I need the lower jaw of a fork that holds a multicopter's beam. The beam is 60 x 60 mm and is pushed in sideways until it touches an upright.

Measure from the line where the upright's outer face meets the beam's underside. The upright is 40 mm wide, with a vertical T-slot 8.2 mm wide in the middle of that face. Its only free key hole lies 40 mm below the datum. A plate closes the fork from outside with two M6 screws into your part, 15 mm either side of the middle and 5 mm below the datum. It must press on the beam, whose outer face is 60 mm out, before it touches the jaw.

The beam presses down with 460 N, 30 mm out. A stop block 60 mm deep, hanging under the beam, may push on the jaw's side with 620 N. The beam must slide in without catching; its room in height is only 1 mm. Eight a year.

The jaw is a short cantilever whose screw positions are given. A piece of 40 x 60 profile, 60 mm high, meets them: it has a core 40 mm below its top and screw ports in its corners, 15 mm off the middle and 5 mm down. It also offers the stop block its full depth. The material is 6063-T6.

It is sawn to 59.5 mm. The beam then stands 0.5 mm proud, so the closing plate clamps the beam first. The upper outer edge has a 1 mm chamfer to lead the beam in.

The lower core is tapped M8, 15 mm deep, toward the upright. The two upper corner ports are tapped M6, 18 mm deep, at the outer end.

The stop block's 620 N is the harder load, but the beam's 460 N acts along with it. Taken 30 mm out, the push tips the jaw about a side edge, 20 mm from the screw, which adds 620 × 30 / 20 = 930 N of pull. The beam tips it about the lower edge, also 20 mm from the screw, which adds 460 × 30 / 20 = 690 N. Friction has to hold √(620² + 460²) = 772 N, and needs 772 / 0.15 = 5.1 kN more. Together that is 6.8 kN, or about 11 N m of tightening. The push also lies 10 mm above the screw and would turn the jaw with 6.2 N m; the beam, lying across the jaw's full 40 mm, holds up to 460 N × 20 mm = 9.2 N m against that.

CAD program (FreeCAD, mm):

```python
"""Stub: the fork's lower jaw. The origin is the middle of the piece; y runs up and z outward from the upright, so the brief's datum lies at y = 30, z = -29.75."""

import FreeCAD as App
import Part
from FreeCAD import Vector

RAIL, BEAM, PITCH = 40, 60, 20
SLOT, LIP, WEB, EDGE_R = 8.2, 1.8, 1.5, 2
CORE, BOSS = 6.8, 11.4
CORNER_HOLE, CORNER_IN, PORT_R = 5, 5, 4.3
CORE_TAP, CORNER_TAP = 15, 18  # thread depths
FORK_LEAD, FORK_NIP = 1, 0.5  # the mouth's chamfer, and how far the beam stands proud for the lock plate to clamp it
STUB_L = BEAM - FORK_NIP
HALF = PITCH / 2
CORNER_40, CORNER_60 = RAIL / 2 - CORNER_IN, BEAM / 2 - CORNER_IN
BOTH = (-1, 1)


def bar(w, h, x=0, y=0, turn=0):
    """A full-length bar of section w x h, centred on (x, y)."""
    shape = Part.makeBox(w, h, STUB_L, Vector(-w / 2, -h / 2, -STUB_L / 2))
    shape.rotate(Vector(0, 0, 0), Vector(0, 0, 1), turn)
    shape.translate(Vector(x, y, 0))
    return shape


def rod(r, x, y, turn=0):
    """A full-length rod on (x, y), its seam turned to the given angle."""
    shape = Part.makeCylinder(r, STUB_L, Vector(0, 0, -STUB_L / 2))
    shape.rotate(Vector(0, 0, 0), Vector(0, 0, 1), turn)
    shape.translate(Vector(x, y, 0))
    return shape


def section():
    """The extruded section. The 40 series has a slotted skin, a screw port in each corner, and core bosses on webs."""
    outer = bar(RAIL, BEAM)
    outer = outer.makeFillet(EDGE_R, [e for e in outer.Edges if e.BoundBox.ZLength > 1])

    inside = [bar(WEB, PITCH), bar(RAIL, WEB)]
    openings = []
    for sy in BOTH:
        # seams lie inside the webs and the corner blocks
        inside.append(rod(BOSS / 2, 0, sy * HALF, -90 * sy))
        openings.append(rod(CORE / 2, 0, sy * HALF))
        openings.append(bar(SLOT, 3 * LIP, 0, sy * BEAM / 2))
        for sx in BOTH:
            x, y = sx * CORNER_40, sy * CORNER_60
            inside.append(bar(2 * CORNER_IN, 2 * CORNER_IN, sx * RAIL / 2, sy * BEAM / 2))
            inside.append(rod(PORT_R, x, y, sy * (90 - 45 * sx)))
            inside.append(bar(CORNER_40, WEB, x / 2, sy * (HALF + CORNER_40 / 2), 45 * sx * sy))
            openings.append(rod(CORNER_HOLE / 2, x, y))
            openings.append(bar(3 * LIP, SLOT, sx * RAIL / 2, sy * HALF))

    chambers = bar(RAIL - 2 * LIP, BEAM - 2 * LIP).cut(inside)
    return outer.cut([chambers] + openings).removeSplitter()


taps = [Part.makeCylinder(8 / 2, CORE_TAP, Vector(0, -HALF, -STUB_L / 2))]
for s in BOTH:
    taps.append(Part.makeCylinder(6 / 2, CORNER_TAP, Vector(s * CORNER_40, CORNER_60, STUB_L / 2 - CORNER_TAP)))

y, z = BEAM / 2, STUB_L / 2
mouth = Part.Face(Part.makePolygon([
    Vector(-RAIL, y + FORK_LEAD, z),
    Vector(-RAIL, y, z + FORK_LEAD),
    Vector(-RAIL, y - FORK_LEAD, z),
    Vector(-RAIL, y, z - FORK_LEAD),
    Vector(-RAIL, y + FORK_LEAD, z),
])).extrude(Vector(2 * RAIL, 0, 0))

result = section().cut(taps).cut(mouth).removeSplitter()
Part.show(result)
```
